An 18 g motor pushes into the neck of a plastic gearbox and must stay seated when the robot is knocked, yet come out without tools once a cable tie is cut. Distances run back from the motor's front face.

- Motor: 25 mm long, flats 7.5 mm either side of its axis, 2 mm rounding at the rear. A round boss, 9.9 mm in diameter and 2.2 mm high, stands on its rear face.
- Neck: flats 8.6 mm from the axis, ending at 11 mm.
- On each neck flat is a hook 4.4 mm wide, 1.6 mm high and 3 mm long, with its catching face at 4.9 mm.
- Two solder tags, 0.8 mm thick, stand out of one motor flat at 21.5 mm, 5.6 mm either side of the middle.
- A cable tie crosses at 15 mm.
- Make 2,000 a year.

The retainer has to stretch over two hooks and then pull, so I mould it in TPU as a U that runs round the back of the motor.

It is 0.8 mm thick and follows the step from neck to can, so it lies flat under the cable tie. From hook to back it is moulded 0.3 mm short, which keeps the motor pressed home. Each end has a window 4 × 4.8 mm for the hook, with 1.6 mm of strap left beyond it to take the pull.

The strap is 10.4 mm wide at the hooks and narrows toward the rear. At full width its edge would touch the solder tags; narrowed, it passes them by about 1 mm. At the back it is only 8 mm wide, less than the motor's boss, so it swells there into a 13.8 mm ring with a 10.1 mm hole. The boss keeps the strap centred.

The part in CadQuery (millimetres):

```python
"""Motor strap. The motor's axis is the x axis; its front face is at x = -24.5, its rear toward -x, and its flats face +z and -z."""

from math import radians, tan
import cadquery as cq

SHUT_OFF = 3
CASE_HALF = 9.4
NECK_X = -35.5
NECK_FLAT = 8.6
MOTOR_X = -24.5
HOOK_X = -29.4
HOOK_L = 3
HOOK_W = 4.4
CAN_FLAT = 7.5
MOTOR_L = 25
CAP_BOSS_D = 9.9
CAP_R = 2
STRAP_T, STRAP_W, STRAP_END, STRAP_RING_D, STRAP_STRETCH = 0.8, 10.4, -27.8, 13.8, 0.3
STRAP_WINDOW = (HOOK_L + 1, HOOK_W + 0.4)


def mirrored(points):
    """An outline from its half on the +y side."""
    return points + [(x, -y) for x, y in reversed(points) if y]


STRAP_BACK = MOTOR_X - MOTOR_L + STRAP_STRETCH


def strap_outline(out):
    """Half of the strap's inner face, moved out by so much, from one hook to the axis."""
    return [(STRAP_END, NECK_FLAT + out), (NECK_X - out / 4, NECK_FLAT + out), (NECK_X - 2 - out / 4, CAN_FLAT + out), (STRAP_BACK - out, CAN_FLAT + out)]


def strap_block(out):
    return (
        cq.Workplane("XZ")
        .polyline(mirrored(strap_outline(out)))
        .close()
        .extrude(STRAP_W, both=True)
        .edges("|Y and <X")
        .fillet(CAP_R + out)
    )


def strap_plan():
    """The strap narrows from its hooks to the ring."""
    length = STRAP_END - STRAP_BACK + STRAP_T
    return (
        cq.Workplane("XY")
        .polyline(mirrored([(STRAP_END, STRAP_W / 2), (STRAP_END - length, STRAP_W / 2 - length * tan(radians(SHUT_OFF)))]))
        .close()
    )


across_back = cq.Workplane("YZ", origin=(STRAP_BACK, 0, 0))
ring = across_back.circle(STRAP_RING_D / 2).extrude(-STRAP_T)
boss_hole = across_back.circle(CAP_BOSS_D / 2 + 0.1).extrude(STRAP_T, both=True)
windows = cq.Workplane("XY").box(*STRAP_WINDOW, 3 * CASE_HALF).translate((HOOK_X - STRAP_WINDOW[0] / 2, 0, 0))

strap = (
    strap_block(STRAP_T)
    .cut(strap_block(0))
    .intersect(strap_plan().extrude(2 * CASE_HALF, both=True))
    .union(ring)
    .cut(boss_hole)
    .cut(windows)
)

result = strap
```
